Rollers beside the mower's round deck lift it over humps. Design the bracket for a front roller; one piece should serve left and right.

Datum: the deck's upright axis and the lower edge of its skirt; x outward, y to the rear, z up. The steel skirt is 678 mm across outside and 103.5 mm high, with a band round its lowest 19 mm.

The roller, 124 mm across and 60 mm wide, turns on an M10 bolt along x at y = -195. The bolt's sleeve seats at x = 333 on a 24 mm flange, and the roller's middle is 35 mm further out. Users need two heights, z = 50 and z = 70. The nut is fitted behind the seat, from below.

A hump can put the deck's 290 N on one roller, doubled by shock: 580 N upward. Wet grass and stones. 800 a year.

The seat stands well outside a round skirt, so I bridge the gap with a channel: a flat face for the bolt and two flanges running in to the skirt. It is laser cut from 3 mm S235, bent twice and welded.

The face is 69 mm wide, from y = -229 to -160, with the bolt in its middle. Because the skirt curves, the front flange is 80 mm long and the rear one 34 mm.

It is 60 mm high, from z = 30 to 90, clear of the band below and the deck's top above. At 115 mm from the far weld, 580 N makes 67 N m. The front flange takes about half of it on 1,800 mm³, which is 19 MPa. The face works much harder: the roller's middle is 35 mm out, so the bolt tilts its 24 mm seat with 20 N m. In a 3 mm plate 63 mm across and clamped all round that makes about 130 MPa, and rather more here: at the lower height the free edge is 8 mm below the seat, and the other hole starts 3 mm above it. S235 yields at 235 MPa, so this sum doesn't prove the face, and it is the weak spot. Before the series, a welded bracket must take 580 N upward at the roller's middle, at both heights; if its face stays bent, it needs thicker sheet.

Two 10.5 mm holes lie 10 mm above and below mid-height. Turned over, the same piece fits the other side with both heights kept. The open underside lets the nut in.

The part in FreeCAD (millimetres):

```python
"""Front roller bracket. x and y count from the deck's axis, but z = 0 is the bracket's mid-height, 60 mm above the skirt's lower edge.

ROLLER_Z and BRACKET_Z count from 122 mm below that edge.
"""

import math
import FreeCAD as App
import Part
from FreeCAD import Vector

SIDES = (1, -1)
PLATE = 3
SEAM = 0.1  # root gap of a weld
DECK_R = 339
ROLLER_Z = 172
BRACKET_Z = (152, 212)
ROLLERS = [(333, -195, -229, -160), (352, 138, 78, 172)]  # bracket face x, axle y, bracket from y to y


def sin(a):
    return math.sin(math.radians(a))


def cos(a):
    return math.cos(math.radians(a))


def arc(centre, r, start, stop):
    """An arc in a level plane, from one angle to another."""
    points = [centre + Vector(r * cos(a), r * sin(a), 0) for a in (start, (start + stop) / 2, stop)]
    return Part.Arc(*points).toShape()


def skirt_x(y):
    return math.sqrt(DECK_R ** 2 - y * y)


k = 0

x, axle, front, rear = ROLLERS[k]
h = (BRACKET_Z[1] - BRACKET_Z[0]) / 2
reach = [max(skirt_x(front), skirt_x(front + PLATE)), max(skirt_x(rear), skirt_x(rear - PLATE))]
front_end, rear_end = (to + SEAM for to in reach)

# Folded sheet, with an inner bend radius of one plate thickness
inner = PLATE
outer = inner + PLATE
front_bend = Vector(x - outer, front + outer, -h)
rear_bend = Vector(x - outer, rear - outer, -h)
bends = [
    arc(front_bend, outer, -90, 0),
    arc(rear_bend, outer, 0, 90),
    arc(rear_bend, inner, 90, 0),
    arc(front_bend, inner, 0, -90),
]
rear_tip = [Vector(rear_end, rear, -h), Vector(rear_end, rear - PLATE, -h)]
front_tip = [Vector(front_end, front + PLATE, -h), Vector(front_end, front, -h)]


def line(a, b):
    return Part.LineSegment(a, b).toShape()


def first(edge):
    return edge.valueAt(edge.FirstParameter)


def last(edge):
    return edge.valueAt(edge.LastParameter)


profile = Part.Wire([
    bends[0],
    line(Vector(x, front + outer, -h), Vector(x, rear - outer, -h)),
    bends[1],
    line(Vector(x - outer, rear, -h), rear_tip[0]),
    line(*rear_tip),
    line(rear_tip[1], Vector(x - outer, rear - PLATE, -h)),
    bends[2],
    line(Vector(x - PLATE, rear - outer, -h), Vector(x - PLATE, front + outer, -h)),
    bends[3],
    line(Vector(x - outer, front + PLATE, -h), front_tip[0]),
    line(*front_tip),
    line(front_tip[1], Vector(x - outer, front, -h)),
])
bracket = Part.Face(profile).extrude(Vector(0, 0, 2 * h))

for side in SIDES:
    z = side * (sum(BRACKET_Z) / 2 - ROLLER_Z)
    bracket = bracket.cut(Part.makeCylinder(10.5 / 2, 16, Vector(x - 8, axle, z), Vector(1, 0, 0)))

result = bracket
Part.show(result)
```
